On top of a pocket-watch wall clock, this piece joins the crown and a wire bow to the case, and the bow may be lifted with 40 N or knocked toward the wall with 20 N at a height of 50.5 mm. Heights start at the drum, a cylinder of 172 mm radius whose wall has a 3.6 mm hole for a 2.9 mm screw and a 3.2 mm hole 6.5 mm to either side; along the drum, the case's rim stands 14.5 mm behind the screw and a shoulder of 172.5 mm radius starts 10.5 mm in front. The bow's 3.5 mm wire ends slope inward at 45° to points 4.4 mm either side of the screw at height 2.7, and the crown, 21.5 mm across its neck, is pulled down on them by the screw with its neck ending at height 9.1; below the neck a jaw 1.9 mm thick, in the plane of the bow, reaches down to height 5.2 and presses on the wire ends, and needs free room above them. Yearly need: 30,000.

Black ABS, injection moulded, gives the flared watch-stem shape and the wire's seats in one piece. The outside widens from 11.5 mm radius at the top to 13.8 mm near the drum, which just clears the rim behind. The underside follows the drum and is cut back to 173 mm radius over the shoulder.

Inside the thin shell, a block 7.5 mm wide carries two half-round grooves for the wire. The grooves are open above to let in the crown's jaw. The foot ends at height 8.8, 0.3 mm below the crown's neck, so the crown bears on the wire alone and the screw's whole pull clamps it.

Two 3 mm pegs enter the drum and stop the stem from twisting. In a knock the foot tips over its rear edge: 20 × 50.5 / 13.6 gives about 74 N in the screw, which the wide base keeps low.

The part in CadQuery (millimetres):

```python
"""Stem foot."""

from math import cos, radians, sin, tan
import cadquery as cq


def polar(r, angle, about=(0, 0)):
    return about[0] + r * cos(radians(angle)), about[1] + r * sin(radians(angle))


DRAFT = 0.75
CLEAR_D = 3.6
RIM_FRONT = 15
DRUM_R, DRUM_FRONT = 172, 39.6
SHOULDER_R = 172.5
SHOULDER_FRONT = 43
STEM_Z = 29.5
FOOT_R, FOOT_BASE, FOOT_TOP = 13.8, 1.2, 8.8
PEG_X, PEG_D = 6.5, 3  # two pegs bear a twist of the crown
NECK_R = 10.75
WIRE_D, BOW_TOP = 3.5, 50.5
BOW_BENDS = [(55, 25), (16.5, 150), (6, -40)]  # radius and angle, from the top down one side
BOW_END = 13.5  # the straight ends lie in round grooves between foot and crown
BOW_TIP, heading = (0, BOW_TOP), 0
for radius, angle in BOW_BENDS:
    BOW_TIP = polar(2 * radius * sin(radians(abs(angle) / 2)), heading - angle / 2, BOW_TIP)
    heading -= angle
BOW_TIP, BOW_SLOPE = polar(BOW_END, heading, BOW_TIP), heading + 180


def lean(height):
    return abs(height) * tan(radians(DRAFT))


def turned(*outline):
    """A round body from its (r, z) outline."""
    return cq.Workplane("XZ").polyline(outline).close().revolve(360, (0, 0, 0), (0, 1, 0))


def post(d, root, tip):
    """A round boss or core, d across at its root, drafted toward its tip."""
    return turned((0, root), (d / 2, root), (d / 2 - lean(tip - root), tip), (0, tip))


def bow_seat(side):
    """Round grooves for the bow's two ends: under them, open upward (-1), or over them, open downward (1)."""
    r, deep = WIRE_D / 2, -side * BOW_END
    along = (cos(radians(BOW_SLOPE)), 0, sin(radians(BOW_SLOPE)))
    return (
        cq.Workplane(cq.Plane(origin=(BOW_TIP[0], 0, BOW_TIP[1]), xDir=(0, 1, 0), normal=along))
        .moveTo(-r, 0)
        .threePointArc((0, side * r), (r, 0))
        .lineTo(r + 2 * lean(deep), deep)
        .lineTo(-r - 2 * lean(deep), deep)
        .close()
        .extrude(BOW_END)
        .mirror("YZ", union=True)
    )


deck, keel, low = FOOT_TOP - 1.8, WIRE_D + 4, -1
foot = (
    cq.Workplane("XZ")
    .polyline([(NECK_R + 0.7, FOOT_TOP), (0, FOOT_TOP), (0, deck), (NECK_R - 0.4, deck), (FOOT_R - 2.4, 4.5), (FOOT_R - 2.2, low),
               (FOOT_R - 0.4, low), (FOOT_R, FOOT_BASE)])
    .threePointArc((FOOT_R - 0.6, 5), (NECK_R + 0.7, FOOT_TOP))
    .close()
    .revolve(360, (0, 0, 0), (0, 1, 0))
)

# carries the bow's grooves and the screw's pull
keel_low = keel / 2 - lean(deck - low)
channel = (
    cq.Workplane("YZ")
    .polyline([(-keel / 2, deck), (keel / 2, deck), (keel_low, low), (-keel_low, low)])
    .close()
    .extrude(FOOT_R, both=True)
    .intersect(turned((0, low), (PEG_X + 2, low), (PEG_X + 2.1, 1.5), (FOOT_R - 1.3, 5), (NECK_R + 0.3, deck), (0, deck)))
)
foot = foot.union(channel)

# skirt and channel sit on the drum, clear of the shoulder
drum = (
    turned((0, RIM_FRONT), (DRUM_R + 0.2, RIM_FRONT), (DRUM_R - 0.1, DRUM_FRONT), (SHOULDER_R + 0.5, DRUM_FRONT),
           (SHOULDER_R + 0.5, SHOULDER_FRONT + 2), (0, SHOULDER_FRONT + 2))
    .rotate((0, 0, 0), (1, 0, 0), 90)
    .translate((0, STEM_Z, -DRUM_R))
)
foot = foot.cut(drum)

peg = post(PEG_D, 1, -2.5)
for x in (-PEG_X, PEG_X):
    foot = foot.union(peg.translate((x, 0, 0)))

result = foot.cut(bow_seat(-1)).cut(post(CLEAR_D, low, FOOT_TOP))
```
